- Cross beam that joins the two rear casters of a delivery robot, and rocks about a fore-and-aft pin to keep all wheels down.
- Datum: the pin's axis, at the robot's middle.
- Pin of 16 in two flanged bushes, 18 outside, flanges 24 x 1; the bracket's cheeks are 55 apart.
- Caster bearings: 52 x 20.6, axes vertical, 175 to each side, lower faces 13 below the datum. A nut 32 across turns on top of each.
- Rubber buffers 40 across, 42 to each side, with tops 19 below the datum, must meet the beam at 5.5 degrees; travel ends at 7.
- Kerb blow: 1.53 kN up, 1.15 kN rearward and a twist of 197 N m at each bearing.
- Room: 214 to each side; 43 upward, but only 41.5 over the beam's ends.
- Road spray. 30 a year.

Bearing seats, pivot bore and buffer faces must agree closely, so I mill the beam from one piece of 6061-T6 and anodise it, with the seats masked. A weldment would warp and need machining anyway.

It is 52 wide, which leaves 0.5 beside each bush flange, and 26 high. Its underside then lies 6 above the buffers, whose outer edges it meets at 5.5 degrees. At the pivot bore, 1,530 x 175 on 3,915 mm³ and 1,150 x 175 on 3,605 mm³ add up to 124 MPa before the twist, of about 240.

Bosses of 66 leave 7 round each bearing. The seats are bored from below; a roof of 5.4 with a hole of 46 stops the outer ring and clears the nut.

Two pockets of 76 x 38 save mass. They start 4 outside the buffers and are only 9 deep, for the twist: I estimate 174 MPa there, to be tested. Outline, pockets and bearing seats are cut from below in one set-up.

The model, in build123d:

```python
"""Rocker beam."""

from build123d import *

SIDES = (1, -1)  # left, right
PRESS = 0.04
CASTER_X = 175
SWIVEL_BEARING = (25, 52, 20.6)
SWIVEL_Z = 215
SWIVEL_RELIEF = 46
PIVOT_Z = 228
BEAM_W = 52
BEAM_H = 26
BEAM_BOSS, BEAM_BLEND = 66, 20  # round each bearing
BEAM_POCKET, BEAM_POCKET_X = (76, 38, 9, 8), 104  # length, width, depth, corner
PIVOT_BUSH_D = 18
UP = (Align.CENTER, Align.CENTER, Align.MIN)
CUT = Mode.SUBTRACT

seat, width = SWIVEL_BEARING[1] - PRESS, SWIVEL_BEARING[2]
length, across, depth, corner = BEAM_POCKET
with BuildPart() as beam:
    with BuildSketch(Plane.XY.offset(-BEAM_H / 2)) as plan:
        Rectangle(2 * CASTER_X, BEAM_W)
        with GridLocations(2 * CASTER_X, 0, 2, 1):
            Circle(BEAM_BOSS / 2)
        fillet(plan.vertices().filter_by(lambda corner: abs(corner.X) < CASTER_X), BEAM_BLEND)
    extrude(amount=BEAM_H)
    with BuildSketch(Plane.XY.offset(-BEAM_H / 2)):
        with GridLocations(2 * BEAM_POCKET_X, 0, 2, 1):
            RectangleRounded(length, across, corner)
    extrude(amount=depth, mode=CUT)
    with Locations([(s * CASTER_X, 0, -BEAM_H / 2) for s in SIDES]):
        Cylinder(seat / 2, SWIVEL_Z + width - PIVOT_Z + BEAM_H / 2, align=UP, mode=CUT)
        Cone(seat / 2 + 0.5, seat / 2, 0.5, align=UP, mode=CUT)
        Hole(SWIVEL_RELIEF / 2)
    Cylinder(PIVOT_BUSH_D / 2, 2 * BEAM_W, rotation=(90, 0, 0), mode=CUT)

result = beam.part
```
